This drone body, 30 a year, carries four rotor arms and the electronics and keeps out sewer spray. From the rotors' middle on its underside (x right, y forward, z up, mm), arms meet the sides at x ±46 with M3 screws at y/z 54/34, 56/8, 7/8, −54/34, −74/8 and −7/8; 6.35 mm ties, 83.6 long, cross at y ±54, z 34; 9 mm motor plugs enter at y 70 and −88, z 8, rising about 30° from rotors at ±118, ±118. A keel hangs on M3 screws at ±18, ±22 and lands with 420 N; cooling fins pass the floor, 34.5 x 32 at y 57 and 38 x 18 at y −56, their plates sealed 1 mm above it, on M2.5 screws at x ±24, y 40.5 and 73.5, of which the front two also hold a guard brace under the floor, and on M3 screws at x ±15.25, y −71.25 and −40.75; boards stand 19 up on a 30.5 square; a scanner bracket bolts on at y 86, M3 at x ±17, z 25.5 and 38; the tail joins at y −100, with M3 from the sides at y −106, z 11 and 35, the lid at z 45 with M3 at x ±38.5, y −42 and 77. An M12 data socket sits in the left side at y 33, z 30, and a 5 mm lamp in each side at y −33, z 10. The scanner's lead enters the nose at x 0, z 33, those of the lamps on its bracket's wings at x ±34, z 21.5, and the keel's come up through the middle of the floor.

Sloping glands, side bosses and floor posts in one tub would need a mould with many slides, which 30 a year can't repay. I print it in PA12, whose loose powder comes out through the open top, with 1.2 mm walls and brass inserts for the screws.

The landing sets the floor. Two ribs, 2.4 mm thick and 14 mm high, run from wall to wall over the keel screws. Each screw brings 105 N at 28 mm from the wall: 2,940 N mm / 78 mm³ = 38 MPa, under PA12's yield of about 45 MPa.

The ties drop from above into cradles with end stops, so opposite arms push on each other and not on the thin sides. The glands follow the leads' slope, with 9.5 mm bores that pass the plugs. Round each fin window, 1 mm bosses stop the heat sink, so the screws can't crush its seal. A 4 mm wide rim carries the lid, and a spigot 10 mm long guides the tail.

The model, in CadQuery:

```python
"""Hull. Its underside is at z = 125; x = y = 0 is the rotors' middle."""

import cadquery as cq

SIDES = (1, -1)
X, Y, Z = cq.Vector(1, 0, 0), cq.Vector(0, 1, 0), cq.Vector(0, 0, 1)
M3_CLEAR = 3.4
M25_CLEAR = 2.9
M3_INSERT = (4, 5.5)
BOSS_D = 8
PLAY = 0.3  # a side, between sintered pieces
LEAD_IN = 0.4
SEAL_T = 1
ROTOR = 118  # from each middle plane to a rotor's axis
CORNERS = {"rear right": (1, -1), "rear left": (-1, -1), "front right": (1, 1), "front left": (-1, 1)}
MOTOR_SEAT = 96
MOTOR_CUP_D = 30
HALF_W, NOSE, TAIL, SPLIT = 46, 85, -137, -100
FLOOR, RIM, WALL = 125, 170, 1.2
FLOOR_TOP = FLOOR + WALL
PLAN_R, BILGE_R, RIM_W, RIM_T = 7, 3.5, 4, 2
SPIGOT_L, FLANGE_T = 10, 1.5
CAP_SCREWS = [(-106, z) for z in (136, 160)]
LID_SCREW_X = 38.5
LID_SCREW_Y = (-42, 77)
PILOT_D, PILOT_H = 6.2, 1
POSITION_LAMP = (-33, 135)  # y, z
DATA_AT = (33, 155)
DATA_D = 12
DATA_FLATS = 14
LOWER_ROOT_Y = {-1: -88, 1: -70}  # rear, front
UPPER_Z, LOWER_Z, TIE_Y = 159, 133, 54
LEAD_Z = MOTOR_SEAT - 0.5
GLAND_D = 12.5
GLAND_BORE = 9.5
GLAND_L = 10
TIE_D = 6.35
TIE_L = 83.6
JACK_PAD_D = 20
JACK_PAD_T = 5
JACK_WALL = 3.5
BRACKET_Y, NOSE_T, SCANNER_Z = NOSE + 1, 4, 158
SCANNER_W = 44
WING_H = 32
WING_V = (WING_H - SCANNER_W) / 2  # the wings' middle, from the scanner's axis
NOSE_HOLE = 9
BRACKET_SCREWS = [(i * 17, v) for i in SIDES for v in (-7.5, 5)]
LAMP_X = 34
LAMP_WIRE_V = -5.5
LAMP_WIRE_D = 5.5
KEEL_TOP = FLOOR - SEAL_T
KEEL_SCREWS = [(i * 18, j * 22) for i in SIDES for j in SIDES]
KEEL_CABLE_HOLE = (16, 22)
RIB_T, RIB_TOP, FLOOR_RIB_Y = 2.4, FLOOR + 14, -82
STACK_PITCH = 30.5  # the 30.5 x 30.5 controller pattern
STACK_HOLES = [(i * STACK_PITCH / 2, j * STACK_PITCH / 2) for i in SIDES for j in SIDES]
POWER_Z = RIB_TOP + 5
SINK_STOP_D = 5.5
FIN_PITCH, FIN_T = 5.5, 1.5
SINK_Y = 57
FINS = (7, 32, 9)
SINK_HOLES = [(i * 24, j * 16.5) for i in SIDES for j in SIDES]
DRIVE_Y = -56
DRIVE_FINS = (4, 38, 11)


def rod(at, way, d, length):
    """A cylinder from at along way."""
    return cq.Workplane(cq.Plane(origin=at, normal=way)).circle(d / 2).extrude(length)


def rods(points, d, z0, z1, middle=0):
    """Upright cylinders between two heights."""
    return cq.Workplane("XY", origin=(0, middle, z0)).pushPoints(points).circle(d / 2).extrude(z1 - z0)


def block(x, y, z):
    """A box between two values each of x, y and z."""
    size = [abs(b - a) for a, b in (x, y, z)]
    return cq.Workplane("XY", origin=(min(x), min(y), min(z))).box(*size, centered=False)


def slab(size, r, z0, z1, centre=(0, 0)):
    """A plate with round corners between two heights."""
    return cq.Workplane("XY", origin=(*centre, z0)).rect(*size).extrude(z1 - z0).edges("|Z").fillet(r)


def lead_in(at, way, d):
    """The chamfer at the mouth of a hole."""
    return cq.Workplane(obj=cq.Solid.makeCone(d / 2 + LEAD_IN, d / 2, LEAD_IN, cq.Vector(at), way))


HUB = cq.Vector(ROTOR, -ROTOR, 0)


def arm_pads(j):
    """The three feet of a rear (-1) or front (1) arm, as if at the rear: z, y of the screw. The first meets a cross tie."""
    return [(UPPER_Z, -TIE_Y), (LOWER_Z, LOWER_ROOT_Y[j] + 14), (LOWER_Z, -7)]


def wire_way(i, j):
    """Where the bore of a lower strut leaves the motor cup and where it meets the hull."""
    root = cq.Vector(HALF_W, LOWER_ROOT_Y[j], LOWER_Z)
    start = HUB + cq.Vector(root.x - HUB.x, root.y - HUB.y, 0).normalized() * (MOTOR_CUP_D / 2) + Z * LEAD_Z
    return [cq.Vector(i * p.x, -j * p.y, p.z) for p in (start, root)]


def body(inset, z0, z1):
    """The body's outline from above, between two heights."""
    size = (2 * (HALF_W - inset), NOSE - TAIL - 2 * inset)
    return slab(size, PLAN_R - inset, z0, z1, (0, (NOSE + TAIL) / 2))


def tub(inset, top=RIM - RIM_T):
    return body(inset, FLOOR + inset, top).faces("<Z").edges().fillet(max(BILGE_R - inset, 0.5))


def insert_boss(part, at, inward, d=BOSS_D):
    hole_d, depth = M3_INSERT
    return part.union(rod(at, inward, d, depth + 1)).cut(rod(at, inward, hole_d, depth))


def pilot_seat(part, at, inward):
    """The seat of another piece's pilot."""
    d = PILOT_D + 2 * PLAY
    return part.cut(rod(at, inward, d, PILOT_H)).cut(lead_in(at, inward, d))


def piloted_insert(part, at, inward):
    """The seat of another piece's pilot, with the hole for an insert under it."""
    return pilot_seat(part, at, inward).cut(rod(at + inward * PILOT_H, inward, *M3_INSERT))


def lid_boss(part, i, y):
    top = cq.Vector(i * LID_SCREW_X, y, RIM)
    part = part.union(block((top.x, i * (HALF_W - 1)), (y - 3, y + 3), (RIM - 7.5, RIM)))
    part = part.union(rod(top, -Z, BOSS_D + 1, 7.5))
    return piloted_insert(part, top, -Z)


def jack_seat(part, at, inward, d, flats):
    """A pad behind a side wall, whose hexagon pocket keeps a bulkhead socket from turning."""
    pocket = (
        cq.Workplane(cq.Plane(origin=at + inward * JACK_WALL, xDir=Y, normal=inward))
        .polygon(6, flats + 2 * PLAY, circumscribed=True)
        .extrude(JACK_PAD_T - JACK_WALL)
    )
    return (
        part.union(rod(at + inward, inward, JACK_PAD_D, JACK_PAD_T - 1))
        .cut(rod(at, inward, d + 2 * PLAY, JACK_PAD_T))
        .cut(pocket)
    )


def fin_window(fins):
    number, length, _ = fins
    return (number - 1) * FIN_PITCH + FIN_T + 1, length + 1


def gland(i, j, d, length):
    """A rod outwards from the inner mouth of the boss by which a motor's wires enter the hull."""
    start, root = wire_way(i, j)
    way = (root - start).normalized()
    return rod(root + way * GLAND_L, -way, d, length)


tail_end = block((-HALF_W, HALF_W), (TAIL, SPLIT), (FLOOR, RIM))

# The spigot, with the flange that the tail's gasket lies on
spigot = (
    tub(WALL / 2)
    .cut(tail_end)
    .union(tub(RIM_W + PLAY))
    .cut(tub(RIM_W + PLAY + WALL))
    .intersect(block((-HALF_W, HALF_W), (SPLIT - SPIGOT_L, SPLIT + FLANGE_T), (FLOOR, RIM)))
)

# ribs that take a landing from the keel to the side walls
inside = (
    cq.Workplane("XY", origin=(0, 0, FLOOR))
    .pushPoints([(0, y) for y in sorted({y for _, y in KEEL_SCREWS})])
    .rect(2 * HALF_W, RIB_T)
    .extrude(RIB_TOP - FLOOR)
)
for corner in CORNERS.values():
    inside = inside.union(gland(*corner, GLAND_D, GLAND_L + 8))
inside = inside.intersect(tub(WALL / 2))

hull = (
    tub(0, RIM)
    .cut(tub(WALL))
    .cut(body(RIM_W, RIM - RIM_T, RIM))
    .cut(tail_end)
    .union(spigot)
    .union(inside)
)
for i in SIDES:
    inward = X * -i
    for y, z in CAP_SCREWS:
        hull = insert_boss(hull, (i * (HALF_W - RIM_W), y, z), inward, d=7.6)
    for y in LID_SCREW_Y:
        hull = lid_boss(hull, i, y)
    for j in SIDES:
        for k, (z, screw) in enumerate(arm_pads(j)):
            y = -j * screw
            at = cq.Vector(i * HALF_W, y, z)
            if k:
                web = block((i * (HALF_W - 7), i * (HALF_W - WALL)), (y - 1, y + 1), (FLOOR + 1, z - 3))  # to the floor
                hull = hull.union(web).union(rod(at, inward, 9, PILOT_H + M3_INSERT[1] + 1))
                hull = piloted_insert(hull, at, inward)
            else:  # a cradle for the cross tie
                half_tie = TIE_D / 2 + PLAY
                hull = (
                    hull.union(rod(at, inward, 11, HALF_W - TIE_L / 2 + 3))
                    .cut(rod((i * TIE_L / 2, y, z), inward, TIE_D + 2 * PLAY, 3))
                    .cut(block((i * TIE_L / 2, 0), (y - half_tie, y + half_tie), (z, z + 6)))
                    .cut(rod(at, inward, M3_CLEAR, HALF_W - TIE_L / 2))
                )
                hull = pilot_seat(hull, at, inward)
        hull = hull.cut(gland(i, j, GLAND_BORE, GLAND_L + 6))
    hull = hull.cut(rod((i * HALF_W, *POSITION_LAMP), inward, 5.2, WALL))
hull = jack_seat(hull, cq.Vector(-HALF_W, *DATA_AT), X, DATA_D, DATA_FLATS)

# The nose: a pad for the scanner's bracket
hull = hull.union(
    block((-SCANNER_W / 2, SCANNER_W / 2), (BRACKET_Y - NOSE_T, BRACKET_Y), (SCANNER_Z - SCANNER_W / 2, RIM - RIM_T))
)
bracket_face = cq.Workplane("XZ", origin=(0, BRACKET_Y, SCANNER_Z))
hull = hull.cut(bracket_face.pushPoints(BRACKET_SCREWS).circle(M3_CLEAR / 2).extrude(5))
hull = hull.cut(bracket_face.circle(NOSE_HOLE / 2).extrude(5))
hull = hull.cut(
    cq.Workplane("XZ", origin=(0, NOSE, SCANNER_Z + WING_V + LAMP_WIRE_V))
    .pushPoints([(i * LAMP_X, 0) for i in SIDES])
    .circle(LAMP_WIRE_D / 2)
    .extrude(WALL)
)

# The floor: the boards' posts, the keel's seat and the heat sinks' windows
hull = hull.union(
    block(
        (-STACK_PITCH, STACK_PITCH),
        (FLOOR_RIB_Y - WALL / 2, FLOOR_RIB_Y + WALL / 2),
        (FLOOR_TOP, FLOOR_TOP + 2.4),
    )
)
hull = hull.union(rods(STACK_HOLES, 4, FLOOR, POWER_Z))
for x, y in STACK_HOLES:
    hull = insert_boss(hull, (x, y, POWER_Z), -Z, d=7.6)
hull = (
    hull.union(rods(KEEL_SCREWS, BOSS_D, FLOOR, RIB_TOP))
    .union(rods(KEEL_SCREWS, PILOT_D, KEEL_TOP - PILOT_H, FLOOR))
    .cut(rods(KEEL_SCREWS, M3_CLEAR, KEEL_TOP - PILOT_H, RIB_TOP))
    .cut(slab(KEEL_CABLE_HOLE, 5, FLOOR, FLOOR_TOP))
    .cut(slab(fin_window(FINS), 0.5, FLOOR, FLOOR_TOP, (0, SINK_Y)))
    .cut(slab(fin_window(DRIVE_FINS)[::-1], 0.5, FLOOR, FLOOR_TOP, (0, DRIVE_Y)))
)
for middle, holes, d in ((SINK_Y, SINK_HOLES, M25_CLEAR), (DRIVE_Y, STACK_HOLES, M3_CLEAR)):
    hull = hull.union(rods(holes, SINK_STOP_D, FLOOR_TOP, FLOOR_TOP + SEAL_T, middle))
    hull = hull.cut(rods(holes, d, FLOOR, FLOOR_TOP + SEAL_T, middle))

result = hull
```
